In a robotic mower the blade motor moves up and down to set the cutting height. This part houses the motor, slides in the chassis and keeps water from the motor. Heights are in mm above the motor's mounting face; the shaft points down.

- Motor: Ø50 × 76, 0.63 kg, pilot Ø20 × 2, four M4 threads on Ø40 at 45°, Ø12 shaft ending at −35. Peak torque is 0.7 N m, and it sheds about 15 W.
- Guide: a Ø60.2 ring and a Ø60.3 bore with a Ø60 O-ring seal between. Over the 35 mm travel they touch from 6 to 89.5.
- A Ø74 cap closes the top at 95.5, with three M3 screws on Ø67.
- A shield is screwed on at −13 with four M4 screws on Ø42, at 0° and 90°.
- A 12 × 22 × 7 shaft seal is housed here. The blade hub's skirt, Ø35.6 inside, starts at −19.
- Wet grass, hose jets.
- 8,000 a year.

Heat and sliding both point to metal: the motor is shut in, and its 15 W must leave through the housing to the air below. I die-cast a deep cup in A380, open at the top so that the motor drops in.

The outside is turned to Ø60 from the foot to the rim, longer than the guide needs, so the O-ring never meets an edge. The inside keeps its 0.9° casting draft, from about Ø52 at the bottom to Ø55 at the top. The wall is therefore about 4 mm at the foot and 2.5 mm at the rim. A Ø74 rim, 5 mm thick, takes the cap's screws outside the wall.

The motor stands on a ring and four bosses, joined by eight ribs. Seal seat and pilot are bored in line. A Ø27 nose reaches 1 mm into the hub's skirt.

The motor screws have O-ring seats under their heads. The shield's threads are blind, so they open no way for water.

The part in CadQuery (millimetres):

```python
"""Motor cup. It slides in the chassis' tower, and carries the motor's heat out to the air under the deck.

Here z runs down, toward the blade, from 10 below the motor's mounting face: that face is at z = -10, and the open top at z = -105.5.
"""

import math
import cadquery as cq

SHIELD_PCD = 42
MOTOR_Z = -10
MOTOR_PILOT = (20, 2)
SEAL_D, SEAL_W, NOSE_D, NOSE_Z, FLANGE_T = 22, 7, 27, 10, 3
SEAL_Z, FOUR, CROSS = NOSE_Z - SEAL_W - 0.3, (0, 90, 180, 270), (45, 135, 225, 315)
MOTOR_BOSS, SPOKE, CAST_DRAFT = 9, 6, 2.5
MOTOR_RING_SEAT = (6.3, 0.8)
HUB_Z = (9, 28)
BLADE_T = 2
LOWEST_Z = -30.5
MOTOR_PCD = 40
CUP_D, CUP_BORE, CUP_DRAFT, CUP_RIM = 60, 55, 0.9, 5
CAP_LOW = 105
CUP_L = CAP_LOW - LOWEST_Z - BLADE_T - HUB_Z[1]
CAP_D = 74
CAP_PCD = 67
THREE = (60, 180, 300)


def tan(degrees):
    return math.tan(math.radians(degrees))


def polar(d, angles):
    return [(d / 2 * math.cos(math.radians(a)), d / 2 * math.sin(math.radians(a))) for a in angles]


def pegs(places, d, root, tip, draft=CAST_DRAFT):
    """Round bosses or cored holes, d across at the tip."""
    length = abs(tip - root)
    way = cq.Vector(0, 0, math.copysign(1, tip - root))
    peg = cq.Solid.makeCone(d / 2 + length * tan(draft), d / 2, length, cq.Vector(0, 0, root), way)
    return cq.Workplane("XY").pushPoints(places).eachpoint(lambda loc: peg.moved(loc), True)


def holes(places, d, z0, z1):
    return cq.Workplane("XY", origin=(0, 0, z0)).pushPoints(places).circle(d / 2).extrude(z1 - z0)


def turned(profile):
    """Revolves a profile (r, z) or (r, z, radius) about z."""
    points = [p[:2] for p in profile]
    sketch = cq.Sketch().polygon([*points, points[0]])
    for x, z, r in [p for p in profile if len(p) == 3]:
        sketch = sketch.reset().vertices(cq.selectors.NearestToPointSelector((x, z, 0))).fillet(r)
    return cq.Workplane("XZ").placeSketch(sketch.reset()).revolve(360, (0, 0, 0), (0, 1, 0))


CENTRE = [(0, 0)]
SHIELD_SCREWS = polar(SHIELD_PCD, FOUR)
TAP_DRILL = {3: 2.5, 4: 3.3, 5: 4.2, 8: 6.8}
M4_CLEAR = 4.5
SHIELD_TAP = (8.6, 10)
MOTOR_SCREWS = polar(MOTOR_PCD, CROSS)
CAP_SCREWS = polar(CAP_PCD, THREE)


def drilled(places, d, face, end):
    """Blind holes that end in the drill's point."""
    point = end + math.copysign((d / 2 - 0.01) / tan(59), end - face)
    return holes(places, d, face, end).union(pegs(places, 0.02, end, point, 59))


def tapped(places, d, face, way, depths):
    thread = holes(places, d, face, face + way * depths[0])
    return thread.union(drilled(places, TAP_DRILL[d], face, face + way * depths[1]))


SEAL_SEAT = [(SEAL_D / 2 + 0.3, NOSE_Z), (SEAL_D / 2, NOSE_Z - 1), (SEAL_D / 2, SEAL_Z), (MOTOR_PILOT[0] / 2, SEAL_Z), (MOTOR_PILOT[0] / 2, MOTOR_Z)]
SEAL_NOSE = [(0, NOSE_Z), (NOSE_D / 2 - 0.3, NOSE_Z, 0.5), (NOSE_D / 2, FLANGE_T, 0.8)]


def spoke(angle, reach, width, depth):
    """A drafted bar right across the cup."""
    inset = (0.5 - depth) * tan(CAST_DRAFT)
    return (
        cq.Workplane("XY", origin=(0, 0, 0.5))
        .rect(2 * reach, width)
        .workplane(offset=depth - 0.5)
        .rect(2 * (reach - inset), width - 2 * inset)
        .loft(ruled=True)
        .rotate((0, 0, 0), (0, 0, 1), angle)
    )


CUP_OUTSIDE = [(CUP_D / 2 - 0.8, FLANGE_T), (CUP_D / 2, 0), (CUP_D / 2, CUP_RIM - CUP_L), (CAP_D / 2, CUP_RIM - CUP_L), (CAP_D / 2, -CUP_L)]


def cup_body(outside):
    r, top = CUP_BORE / 2, outside[-1][1]
    body = turned([*SEAL_NOSE, *outside, (r, top), (r - CUP_L * tan(CUP_DRAFT), 0, 1.5), (0, 0)])
    # A motor stands on a ring round its pilot and on a boss for each screw.
    body = (
        body.union(pegs(CENTRE, MOTOR_PILOT[0] + 5, 0.5, MOTOR_Z))
        .union(pegs(MOTOR_SCREWS, MOTOR_BOSS, 0.5, MOTOR_Z))
        .union(pegs(SHIELD_SCREWS, MOTOR_BOSS - 1.5, 0.5, MOTOR_Z + 0.3))
    )
    for angle in (0, 45, 90, 135):
        body = body.union(spoke(angle, r, SPOKE - 1, MOTOR_Z + 0.5))
    return body


result = (
    cup_body(CUP_OUTSIDE)
    # The seal's seat and the motor's pilot, in line; the screws' holes with the seats of their O-rings.
    .cut(turned([(0, NOSE_Z), *SEAL_SEAT, (0, MOTOR_Z)]))
    .cut(holes(MOTOR_SCREWS, M4_CLEAR, MOTOR_Z, FLANGE_T))
    .cut(pegs(MOTOR_SCREWS, MOTOR_RING_SEAT[0], FLANGE_T, FLANGE_T - MOTOR_RING_SEAT[1]))
    .cut(tapped(SHIELD_SCREWS, 4, FLANGE_T, -1, SHIELD_TAP))
    .cut(holes(CAP_SCREWS, 3, -CUP_L, CUP_RIM - CUP_L))  # M3
)
```
